A vacuum glass lifter comes apart for transport. This part lengthens one of its 50 × 50 mm sockets and carries a suction pad near its outer end.

Requirements, measured along the part from the socket's end face:
- A square spigot, 38.8 mm over its faces, projects 160 mm from the socket into the part. A 9.8 mm pin crosses both at 135 mm, horizontally.
- The pad hangs on a horizontal 11.8 mm pin at 450 mm. Its two brackets stand at least 52 mm apart.
- Two springs, 15 mm across, press on a flat underside 45 mm either side of that pin.
- The outer end takes a push-in plug for 50 mm square tube.
- Pad load: 3.9 kN square to the pane, or 2.6 kN along it.
- Used outdoors and handled daily.
- 400 a year.

The neighbours ask for a hollow square: 50 mm outside to match socket, brackets and plug, and more than 38.8 mm inside. S355 tube of 50 × 50 × 4.8 mm gives a bore of 40.4 mm, so the part is sawn, drilled and powder coated, with no welding. Such tube has a seam, though, whose bead can stand 1 mm or more into the bore. With the side 0.5 mm under size and the wall 10% over, the bore is only 38.9 mm and the spigot would jam on the bead, so the tube must be ordered with its inside bead removed.

The length is 517 mm. The outer spring ends at 450 + 45 + 7.5 = 502.5 mm, so it still has flat tube above it.

Bending is greatest at the spigot's tip, about 290 mm from the pad. At 3.9 kN that is 1,130 N m on about 11 cm³, or 103 MPa. The pin holes lie at mid-height in the side walls, where this bending does little. Sideways, 2.6 kN gives at most 750 N m on about 9 cm³ at the pin hole, or 83 MPa.

The cross holes are 10 and 12 mm, 0.2 mm over their pins, so that both can be pulled by hand. A powder coat of 0.06 to 0.1 mm would take 0.12 to 0.2 mm off each hole and use up that play, so the holes and the spigot's end of the bore are plugged for coating, and their bare steel is greased.

CAD program (FreeCAD, mm):

```python
"""Arm."""

import FreeCAD as App
import Part
from FreeCAD import Vector

NORTH = Vector(0, 1, 0)
TUBE = 50
TUBE_WALL = 4.8
TUBE_R = 7
SOCKET_TO = 530
ARM_TO = 1047
OUTER_PAD = 980
ARM_PIN = 665
ARM_PIN_D = 10
PAD_PIN_D = 12


def cross_hole(x, width, d):
    return Part.makeCylinder(d / 2, width + 1, Vector(x, -width / 2, 0), NORTH)


ARM_HOLES = [cross_hole(ARM_PIN - SOCKET_TO, TUBE, ARM_PIN_D), cross_hole(OUTER_PAD - SOCKET_TO, TUBE, PAD_PIN_D)]


def slab(width, height, low, high, radius):
    box = Part.makeBox(high - low, width, height, Vector(low, -width / 2, -height / 2))
    long_edges = [e for e in box.Edges if abs(e.Vertexes[0].X - e.Vertexes[1].X) > 1e-6]
    return box.makeFillet(radius, long_edges)


def box_tube(width, height, wall, low, high):
    outer = slab(width, height, low, high, TUBE_R)
    inner = slab(width - 2 * wall, height - 2 * wall, low, high, TUBE_R - wall)
    return outer.cut(inner)


part = box_tube(TUBE, TUBE, TUBE_WALL, 0, ARM_TO - SOCKET_TO)
part = part.cut(ARM_HOLES)

result = part
Part.show(result)
```
